Right wall of a driverless stacker's body. Positions are y forward from the truck's rear and z above the floor, in mm.

- Welded to a floor plate (top at z 300), a bulkhead (y 468 to 480), a front wall (y 742 to 750), a deck and, at y 730 to 750, a ledge (undersides z 922).
- A 195 kg battery slides out through it: y 512 to 712, z 304 to 863.
- Outside it takes a post carrying about 30 kg of control box, by M8 screws at y 325 and 452, z 500, 805 and 865.
- A bay door takes M6 screws at y 493 and 733, z 340, 600 and 850. A lid takes two more at y 515 and 685, z 906.
- Two 20 mm suspension pins go in from outside at y 420, z 500 and 600, with 30 mm washers on their ends.
- Screws can be reached only from outside, and hands touch the edges.
- 150 a year, for dry indoor use.

The wall has to tie the body together, yet let a battery out through its middle. I cut it from one 8 mm S235 plate by laser and weld it in.

The battery window runs from y 502 to 722, which leaves 10 mm on each side. Its top is at 868, 5 mm above the battery. It is open at the bottom, so there is no sill to lift 195 kg over. A strip 54 mm high stays above the window and joins the two ends; the window's upper corners are rounded 8 mm.

Nobody can hold a nut behind this wall, so all fourteen screw holes are tapped in the plate. Its 8 mm gives the post's M8 screws one diameter of thread.

The two holes for the suspension pins are 34 mm, so that the 30 mm washers pass as well. The cut edges are broken 0.3 mm by brush for the hands that reach in, and the threads are masked when the body is painted.

The part in CadQuery (millimetres):

```python
"""Right side, drawn flat: x here is the truck's y, y is its height z, and z = 0 is the wall's inner face."""

import cadquery as cq

EDGE_BREAK = 0.3  # on the large plates that a hand meets; it is brushed on at the bench, as they don't fit the tumbler
PLATE = 8
SKIRT_TOP = 300
BODY_END = 750
DECK_Z = 922
DECK_Y = 255
BAY_Y, BAY_TOP = (502, 722), 868  # the battery slides out through this window
BAY_SCREWS = [(y, z) for y in (493, 733) for z in (340, 600, 850)]
LID_SCREWS = [(y, 906) for y in (515, 685)]
LINK_Z = (500, 600)
LUG_Y = 420
POST_SCREWS = [(y, z) for y in (325, 452) for z in (500, 805, 865)]

result = (
    cq.Workplane("XY")
    .polyline([(DECK_Y + 15, SKIRT_TOP), (BAY_Y[0], SKIRT_TOP), (BAY_Y[0], BAY_TOP), (BAY_Y[1], BAY_TOP), (BAY_Y[1], SKIRT_TOP),
               (BODY_END, SKIRT_TOP), (BODY_END, DECK_Z), (DECK_Y + 15, DECK_Z)])
    .close()
    .extrude(PLATE)
    .edges("|Z")
    .filter(lambda e: abs(e.Center().y - BAY_TOP) < 0.01)
    .fillet(8)
    .faces("|Z")
    .edges()
    .chamfer(EDGE_BREAK)
    .faces(">Z")
    .workplane(origin=(0, 0, 0))
    .pushPoints(POST_SCREWS)
    .hole(8)
    .pushPoints(BAY_SCREWS + LID_SCREWS)
    .hole(6)
    .pushPoints([(LUG_Y, z) for z in LINK_Z])
    .hole(34)  # the link pins go in through these, behind the post
)
```
